A 4.25 kg battery is pushed by hand through a window in a thin sheet bulkhead, often in poor light. Design the piece that leads it in.

- Datum: on the bulkhead's rear face, at the middle of the battery's width, level with its underside.
- Battery: 150 mm wide, 80 mm high, moving forwards.
- Window: sides at ±77.5 mm, lower edge at −2.5 mm, bare sheet edges. Ahead of it the battery runs on rails level with the datum.
- Room: rivet heads begin 11.4 mm below the datum. A second battery has the same piece, its middle 168 mm away. From 18 mm above the datum a retaining bar crosses the inner end.
- The piece must sit on the rear face without new holes in the bulkhead.
- −20 to 40 °C; 200 a year.

The battery has to find a gap with little play, so the piece is a funnel: a sill with a horn at each end. At the rear it is open to 163.5 mm and drops 6 mm below the battery's underside. Within 12 mm it narrows to 151.5 mm, which leaves 0.75 mm on each side. The battery thus meets smooth nylon and not the sheet's side edges, which lie 1.75 mm further out.

Slopes in two directions and walls of changing thickness suit powder printing, and 200 a year would hardly pay for a mould.

Outside it measures 166.5 mm, so two stand 1.5 mm apart. It reaches from −10 to +16 mm and clears both the rivets and the bar. Under the sill it is hollowed to walls of 2 to 3 mm. The 2 mm plate that remains at the front gives a flat face for adhesive tape, so the bulkhead needs no holes.

CAD program (CadQuery, mm):

```python
"""Pack mouth. A sill with two horns that leads the pack into its window; the origin is on the frame, level with the runners"""

import cadquery as cq

PACK = (150, 217, 80)
PACK_SEAT = 0.75
MOUTH_L, MOUTH_FLARE, MOUTH_Z = 14, 6, (-10, 16)

half, (low, high) = PACK[0] / 2 + PACK_SEAT, MOUTH_Z

sill = cq.Workplane("XY", origin=(0, -MOUTH_L / 2, low)).box(
    2 * (half + MOUTH_FLARE + 1.5), MOUTH_L, high - low, centered=(True, True, False)
)

window = (
    cq.Workplane("XZ", origin=(0, -MOUTH_L, 0))
    .moveTo(0, -MOUTH_FLARE)
    .rect(2 * (half + MOUTH_FLARE), high + MOUTH_FLARE, centered=(True, False))
    .workplane(offset=2 - MOUTH_L)
    .moveTo(0, 0)
    .rect(2 * half, high, centered=(True, False))
    .workplane(offset=-2)
    .moveTo(0, 0)
    .rect(2 * half, high, centered=(True, False))
    .loft(ruled=True)
)

underside = (
    cq.Workplane("YZ")
    .polyline([(-MOUTH_L, low), (-2, low), (-2, -3), (-MOUTH_L, -MOUTH_FLARE - 2)])
    .close()
    .extrude(half - 4, both=True)
)

result = sill.cut(window).cut(underside)
```
